The strip at the front of a folding chair's seat, under the sitter's thighs.

- Datum: the front ends of the side rails, on the seat's centre line.
- Supported along its whole length, by a 41 mm wide cross rail between the side rails and by the side rails themselves, whose outer faces are 326 mm apart. All are flush in front, and the slat is glued to the side rails.
- Screws, 4 mm countersunk with 8 mm heads, 20.5 mm behind the datum: one at centre, one 147 mm to each side. Heads 2 mm below the surface.
- The next slat ends 41.6 mm behind the datum; the wood swells in damp stores.
- The rear legs, inner faces 334 mm apart, pass its ends in folding.
- Load: 1,300 N, from a person perched on it.
- Make 20,000 a year.

Since the rails support it all along, this slat hardly bends, and 9 mm oak is enough for 1,300 N. Its shape is settled by comfort and clearance instead.

The top edge at the front is rounded to 3 mm for the thighs, and the front corners to 6 mm. The ends carry a 45° bevel that grows to 6 mm at the nose, so no sharp corner stands beside the legs.

The slat is 326 mm long, in line with the side rails, and clears each leg by 4 mm. Its 41 mm width covers the cross rail and leaves 0.6 mm to the next slat for swelling.

Three 4.2 mm holes take the screws, with countersinks 9.6 mm across that start 1.2 mm down. The outer holes are 16 mm from the ends. The piece is planed strip, with its ends and nose routed and its holes drilled afterwards.

The model, in OpenSCAD:

```openscad
/*
Front slat. Its ends are bevelled, more and more toward the nose.

Origin at the middle of the top face, 20.5 mm behind the front ends of the side rails; x runs forward, z up.
*/

$fn = 96;

WIDTH = 430;
LEG_T = 22;
SEAT_CORNER_R = 6;
SEAT_EDGE_R = 1.5;
NOSE_R = 3;
NOSE_BEVEL = 6;
SLAT_T = 9;
CROSS_RAIL_W = 41;
SCREW_Y_FRONT = 147;
SINK_D = 9.6;
SINK_DEPTH = 2;  // of the screw heads
WASHER_T = 1.6;
WAVE_SET = 0.8;
SCREW_HEAD_D = 8;
SCREW_HOLE = 4.2;
PIVOT_GAP = WASHER_T + WAVE_SET + WASHER_T;
UPRIGHT_INSIDE = WIDTH / 2 - LEG_T;
LEG_OUTSIDE = UPRIGHT_INSIDE - PIVOT_GAP;
LEG_INSIDE = LEG_OUTSIDE - LEG_T;
SEAT_NARROW = LEG_INSIDE - PIVOT_GAP;
SIDES = [-1, 1];  // the sitter's right and left
SLAT_SCREWS = [[0, -SCREW_Y_FRONT], [0, 0], [0, SCREW_Y_FRONT]];
COUNTERBORE = SINK_DEPTH - (SINK_D - SCREW_HEAD_D) / 2;

eps = 0.01;

// half of a section, w wide, with its upper outer corner rounded
module half_section(w) {
    polygon([
        [0, -SLAT_T],
        [w, -SLAT_T],
        for (i = [0 : $fn / 4])
            let (a = i * 360 / $fn)
            [w - NOSE_R + NOSE_R * cos(a), -NOSE_R + NOSE_R * sin(a)],
        [0, 0]
    ]);
}

module strip() {
    hull()
        for (side = SIDES)
            mirror([0, 1 - side, 0]) {
                // front corner
                translate([CROSS_RAIL_W / 2 - SEAT_CORNER_R, SEAT_NARROW - SEAT_CORNER_R, 0])
                    rotate_extrude()
                        half_section(SEAT_CORNER_R);
                // square back edge
                translate([-CROSS_RAIL_W / 2, 0, 0])
                    rotate([90, 0, 90])
                        linear_extrude(eps)
                            half_section(SEAT_NARROW);
            }
}

module screw_hole() {
    rotate_extrude()
        polygon([
            [0, -SLAT_T - eps],
            [SCREW_HOLE / 2, -SLAT_T - eps],
            [SCREW_HOLE / 2, -COUNTERBORE - (SINK_D - SCREW_HOLE) / 2],
            [SINK_D / 2, -COUNTERBORE],
            [SINK_D / 2, eps],
            [0, eps]
        ]);
}

skew = atan2(NOSE_BEVEL - SEAT_EDGE_R, CROSS_RAIL_W);

module bevel(side) {
    translate([-CROSS_RAIL_W / 2, side * (SEAT_NARROW - SEAT_EDGE_R), 0])
        rotate([-side * 45, 0, -side * skew])
            translate([-3 * CROSS_RAIL_W / 2, -20, 0])
                cube([3 * CROSS_RAIL_W, 40, 20]);
}

difference() {
    strip();

    // sunk screw holes
    for (p = SLAT_SCREWS)
        translate([p[0], p[1], 0])
            screw_hole();

    for (side = SIDES)
        bevel(side);
}
```
